- Keeps dust and spray from the floor out of an equipment bay, by closing the gap between a steel deck and the shell round it.
- Datum: centre line and the deck's front edge; the part works at the deck's underside.
- Deck: 438 to each side, front corners R140.
- Shell, inner face: 25 ahead of the deck, 448 to each side, corners R158.
- Across the middle, 196 to each side, a flat plastic pan stands 10 inward from the shell.
- Side plates close the gap from 165 behind the front edge.
- The shell is slid on from the front after this part is fitted, and comes off for service.
- 150 a year.

The gap runs from 10 mm at the sides to 25 in front, and the shell moves across it during fitting. A soft flat lip copes with both. EPDM rubber stands weather, and 2 mm is stiff enough to span 25 mm yet bends when the shell slides past.

It is a U-shaped strip cut from sheet in one piece, so there are no joints at the corners. It laps 15 mm under the deck for the bond. From below, the shell cannot peel it off as it slides rearward.

The outer edge is cut 2 mm larger than the shell's inside. The middle is cut back by 10 mm to follow the pan, and overlaps its face and its two ends by the same 2 mm. An overlap of 0.3 mm would be too little: the cut rubber, the bent shell and the welded deck can each be out by more, and a slit then lets dust and spray through. With 2 mm the lip bends against the shell and all three sides of the pan, and stays in touch. Where the legs stand out beyond the deck, they run 2 mm past the side plates' front edges and bend against them; legs that ended half a millimetre short would leave a slit there too. Under the deck they do end half a millimetre short, since the deck itself closes the bay there.

CAD program (build123d, mm):

```python
"""Deck seal. Bonded under the front edge of the deck, here called the drive plate; it wipes the shell, and shuts the floor's dust out of the bay.
The front points to -y, and the deck's front edge is at y = 305. z = 0 is the seal's underside; its top is bonded to the deck."""

import math
from build123d import *

HALF, CORNER_R, SKIN = 450, 160, 2
FRONT_AT, LEAN = (272, 362), 5
BADGE_HALF = (182, 162)
BADGE_T = 10
DECK_SEAL_LAP = 15
WIPE = 2  # the lip's overlap with the shell, the pan and the side plates' front edges, against which it bends
SIDE_IN = 438
SIDE_FRONT = 470
NOSE_R = 150
DRIVE_PLATE_Z = 427
DRIVE_PLATE_Y = 305


def tan(angle):
    return math.tan(math.radians(angle))


def outline(points, radius=0):
    """A sketch through corners; a corner's third number, or else radius, rounds it."""
    corners = [p[:2] for p in points]
    if sum(a[0] * b[1] - a[1] * b[0] for a, b in zip(corners, corners[1:] + corners[:1])) < 0:
        corners.reverse()
    with BuildSketch() as shape:
        Polygon(*corners, align=None)
        for x, y, *own in points:
            if r := own[0] if own else radius:
                fillet(shape.vertices().sort_by_distance((x, y, 0))[0], r)
    return shape.sketch


def oblong(x0, x1, y0, y1, radius=0):
    return outline([(x0, y0), (x1, y0), (x1, y1), (x0, y1)], radius)


def symmetric(points, radius=0):
    """An outline from its half at +x."""
    return outline(points + [(-x, *rest) for x, *rest in reversed(points)], radius)


def prow(half, front, back, radius):
    """The body's plan: square behind, with two round corners in front."""
    return symmetric([(half, front, radius), (half, back)])


def plate(sketch, thickness, holes=(), windows=()):
    """A flat plate on z = 0; holes are (diameter, points), windows are sketches."""
    with BuildPart() as body:
        with BuildSketch():
            add(sketch)
            for window in windows:
                add(window, mode=Mode.SUBTRACT)
            for d, points in holes:
                with Locations(*points):
                    Circle(d / 2, mode=Mode.SUBTRACT)
        extrude(amount=thickness)
    return body.part


def shell_inside(z):
    """The y of the shell's inner face on the centre line, at this height."""
    return FRONT_AT[0] + (z - FRONT_AT[1]) * tan(LEAN) + SKIN


front, pan = shell_inside(DRIVE_PLATE_Z - SKIN) - WIPE, BADGE_HALF[0] + 14 - WIPE

# The last window keeps the legs short of the side plates where they lie under the deck.
result = plate(prow(HALF - SKIN + WIPE, front, SIDE_FRONT + WIPE, CORNER_R - SKIN + WIPE), SKIN,
             windows=[prow(SIDE_IN - DECK_SEAL_LAP, DRIVE_PLATE_Y + DECK_SEAL_LAP, 600, NOSE_R - 25), oblong(-pan, pan, 0, front + BADGE_T),
                      oblong(-SIDE_IN, SIDE_IN, SIDE_FRONT - 0.5, 600)])
```
